This flat floor of a folding quadcopter's centre frame ties together four arms, the landing gear, a circuit board and the battery. Datum: its centre, x toward the tail.

- Arm pivots: M4 screws at (±34, ±34), heads 7.6 across underneath, each clamping with 400 N. Each arm lifts with 9.8 N, 242 from its pivot.
- Spacers above: M3 screws at (±45, ±67) and (±67, ±18); locating pegs, 4 across and 1.2 high, at (0, ±67) and (±67, 0).
- Landing gear below: M3 screws at (±54, ±29.5) and (±54, ±51).
- Circuit board above: M3 screws at (±21, ±21).
- Battery below, 34 wide, lying along x. Two straps, 12 wide and 1 thick, go round it at x = ±37 and over the plate.
- As light as the loads allow, and cheap.
- Outdoors, dry. 3,000 a year.

Everything here lies in one plane, so a sheet part will do: phenolic laminate 1.5 thick, drilled and routed. It costs less than carbon laminate and needs no mould.

The pivots load it hardest. Under a screw head 400 N rests on π/4 x (7.6² - 4.1²) = 32 mm², or 12 MPa. Around these holes I leave plenty of laminate: the nearest opening is 12 from a hole's edge.

The outline is 144 square, which puts 5 between the outer screws' centres and the edge. The corners are cut by 20, because nothing is fixed there.

Holes are 3.4 for M3 and 4.1 for pivots and pegs, so the pegs locate and the M3 screws only clamp. Four slots of 16 x 3 pass the straps, their inner edges at y = ±17, tight against the battery's sides. Four ring windows and two hatches of 18 x 18 take out weight. Their R6 corners keep the webs wide.

CAD program (FreeCAD, mm):

```python
"""Lower plate."""

import math
import FreeCAD as App
import Part
from FreeCAD import Vector

PIVOT = 34  # x and y of the fold pivots
PLATE_T = 1.5
PLATE_W, PLATE_CORNER, PLATE_R = 144, 20, 4
M3_CLEAR = 3.4
PIVOT_HOLE = 4.1
WINDOW_R, WINDOW_ANGLES, CUT_R = (37, 54), (7, 28), 6  # ring of windows, angles from each axis; wide corners spare the webs at the pivots
HATCH_W = 18
SPACER_AT = 67
SIDE_POST, END_POST = 45, 18  # the spacers' screws, from the middle of each side
ARCH_X = 54
ARCH_SCREWS = (29.5, 51)
POWER_HOLES = 21
BATTERY = (106, 34, 23)
STRAP_X = 37
STRAP_W = 12
STRAP_SLOT = 3
SIDES = (1, -1)


def corners(x, y):
    return [(sx * x, sy * y) for sx in SIDES for sy in SIDES]


def polar(r, degrees):
    return r * math.cos(math.radians(degrees)), r * math.sin(math.radians(degrees))


SIDE_SCREWS, END_SCREWS = corners(SIDE_POST, SPACER_AT), corners(SPACER_AT, END_POST)
ARCH_HOLES = [p for y in ARCH_SCREWS for p in corners(ARCH_X, y)]
POWER_SCREWS = corners(POWER_HOLES, POWER_HOLES)
PILOTS = corners(PIVOT, PIVOT) + [polar(SPACER_AT, turn) for turn in range(0, 360, 90)]  # the pivots' screws and the spacers' pegs
LOWER_HOLES = {M3_CLEAR: SIDE_SCREWS + END_SCREWS + ARCH_HOLES + POWER_SCREWS, PIVOT_HOLE: PILOTS}


def prism(wire):
    return Part.Face(wire).extrude(Vector(0, 0, PLATE_T))


def round_corners(solid, radius):
    """Fillet the upright edges."""
    return solid.makeFillet(radius, [e for e in solid.Edges if e.BoundBox.ZLength > PLATE_T / 2])


def plate_outline():
    a, b = PLATE_W / 2, PLATE_W / 2 - PLATE_CORNER
    points = [(a, -b), (a, b), (b, a), (-b, a), (-a, b), (-a, -b), (-b, -a), (b, -a), (a, -b)]
    return round_corners(prism(Part.makePolygon([Vector(x, y, 0) for x, y in points])), PLATE_R)


def windows(axes):
    """Two ring windows beside each of these directions."""
    middle, half = sum(WINDOW_ANGLES) / 2, (WINDOW_ANGLES[1] - WINDOW_ANGLES[0]) / 2
    inner, outer = WINDOW_R
    shapes = []
    for turn in [axis + side * middle for axis in axes for side in SIDES]:
        a, b, c = [Vector(*polar(inner, turn + k * half), 0) for k in (-1, 0, 1)]
        d, e, f = [Vector(*polar(outer, turn + k * half), 0) for k in (1, 0, -1)]
        wire = Part.Wire([
            Part.Arc(a, b, c).toShape(),
            Part.LineSegment(c, d).toShape(),
            Part.Arc(d, e, f).toShape(),
            Part.LineSegment(f, a).toShape(),
        ])
        shapes.append(round_corners(prism(wire), CUT_R))
    return shapes


def strap_slot(x, y):
    half, r = (STRAP_W + 1) / 2, STRAP_SLOT / 2
    a, b = Vector(x - half, y - r, 0), Vector(x + half, y - r, 0)
    c, d = Vector(x + half, y + r, 0), Vector(x - half, y + r, 0)
    return prism(Part.Wire([
        Part.LineSegment(a, b).toShape(),
        Part.Arc(b, Vector(x + half + r, y, 0), c).toShape(),
        Part.LineSegment(c, d).toShape(),
        Part.Arc(d, Vector(x - half - r, y, 0), a).toShape(),
    ]))


def lower_openings():
    shapes = windows((90, 270))
    for side in SIDES:
        hatch = Part.makeBox(HATCH_W, HATCH_W, PLATE_T, Vector(side * STRAP_X - HATCH_W / 2, -HATCH_W / 2, 0))
        shapes.append(round_corners(hatch, CUT_R))
    for x, y in corners(STRAP_X, (BATTERY[1] + STRAP_SLOT) / 2):
        shapes.append(strap_slot(x, y))
    return shapes


openings = lower_openings()
holes = [
    Part.makeCylinder(d / 2, PLATE_T, Vector(x, y, 0))
    for d, places in LOWER_HOLES.items()
    for x, y in places
]

result = plate_outline().cut(openings + holes)
Part.show(result)
```
